Design the pressure tube of a 30 t hand-pumped jack. The datum is the floor of the well in the jack's cast base, and heights count up from it.

- Piston: 74.9 mm across, 18 mm high, stroke 152 mm from the floor. Its cup seal lies 3 to 11 mm above its underside and goes in from the top.
- Base: a well 85.1 mm across and 6 mm deep with a lead-in, then an M90 x 2 thread from 9.15 to 22 mm. The joint must hold full pressure against the well's wall.
- Top nut: M80 x 2, its lower face at 170 mm, where it stops the piston.
- The reservoir's lip rests on the tube's end, at 183.1 mm.
- Oil at 66.6 MPa, 70 at most. At the end of stroke the piston pushes the nut up with 309 kN.
- Air above the piston must escape to the reservoir outside.

2,000 a year.

Pressure decides the material. With a 75 mm bore and 90 mm outside, 66.6 MPa gives 369 MPa of hoop stress at the bore, or about 406 MPa combined. S355 would yield; 42CrMo4 tube has 750.

The tube is bored, threaded at both ends and honed. Its foot steps down to 82 mm for 4 mm, which leaves 1.55 mm of room for an O-ring of 2 mm cord with its backing ring. Above it an 85 mm land fits the well closely, so the seal can't be squeezed out. Sealing on the side means that the joint doesn't depend on tightening torque.

At the top, the M80 x 2 thread runs from 170 to 183.1 mm, above a relief 80.6 mm across. There 1,260 mm² carry the 309 kN, or 245 MPa. A 2 mm taper below the relief leads the cup seal into the bore.

A 2 mm vent opens into the relief. The seal stops at 163 mm, so it never crosses taper or vent.

CAD program (FreeCAD, mm):

```python
"""Cylinder."""

import FreeCAD as App
import Part
from FreeCAD import Vector

BORE = 75
STROKE = 152
SHELL_T = 1.9
SHELL_TOP = 205
FLOOR_Z = 20
CYLINDER_D = 90
FOOT_SEAL_D = 82
FOOT_SEAL_H = 4
WELL_D = 85.1
WELL_H = 6
PISTON_H = 18
RUNNING_PLAY = 0.1
NUT_THREAD = 80
VENT_D = 2
RELIEF_W = 3.15
UNDERCUT_W = 2.5
UNDERCUT = 0.6
CHAMFER = 1
NUT_Z = FLOOR_Z + PISTON_H + STROKE


def turned(*outline):
    """The solid that an outline of (diameter, z) corners sweeps about Z."""
    points = [Vector(d / 2, 0, z) for d, z in outline]
    face = Part.Face(Part.makePolygon(points + points[:1]))
    return face.revolve(Vector(0, 0, 0), Vector(0, 0, 1), 360)


CYLINDER_LENGTH = SHELL_TOP - SHELL_T - FLOOR_Z
CYLINDER_FOOT_H, CYLINDER_THREAD_Z = WELL_H + RELIEF_W - CHAMFER, NUT_Z - FLOOR_Z
VENT_Z, LEAD_IN = CYLINDER_THREAD_Z - UNDERCUT_W / 2, 2

relief, relief_z, land = NUT_THREAD + UNDERCUT, CYLINDER_THREAD_Z - UNDERCUT_W, WELL_D - RUNNING_PLAY
cylinder = turned(
    (BORE, 0), (FOOT_SEAL_D - CHAMFER, 0), (FOOT_SEAL_D, CHAMFER / 2), (FOOT_SEAL_D, FOOT_SEAL_H),
    (land, FOOT_SEAL_H), (land, CYLINDER_FOOT_H),
    (CYLINDER_D - 2 * CHAMFER, CYLINDER_FOOT_H), (CYLINDER_D, CYLINDER_FOOT_H + CHAMFER),
    (CYLINDER_D, CYLINDER_LENGTH - CHAMFER), (CYLINDER_D - 2 * CHAMFER, CYLINDER_LENGTH),
    (NUT_THREAD, CYLINDER_LENGTH), (NUT_THREAD, CYLINDER_THREAD_Z), (relief, CYLINDER_THREAD_Z), (relief, relief_z),
    (BORE + 1.5, relief_z), (BORE, relief_z - LEAD_IN),
)
vent = Part.makeCylinder(VENT_D / 2, CYLINDER_D, Vector(0, 0, VENT_Z), Vector(0, 1, 0))

result = cylinder.cut(vent)
Part.show(result)
```
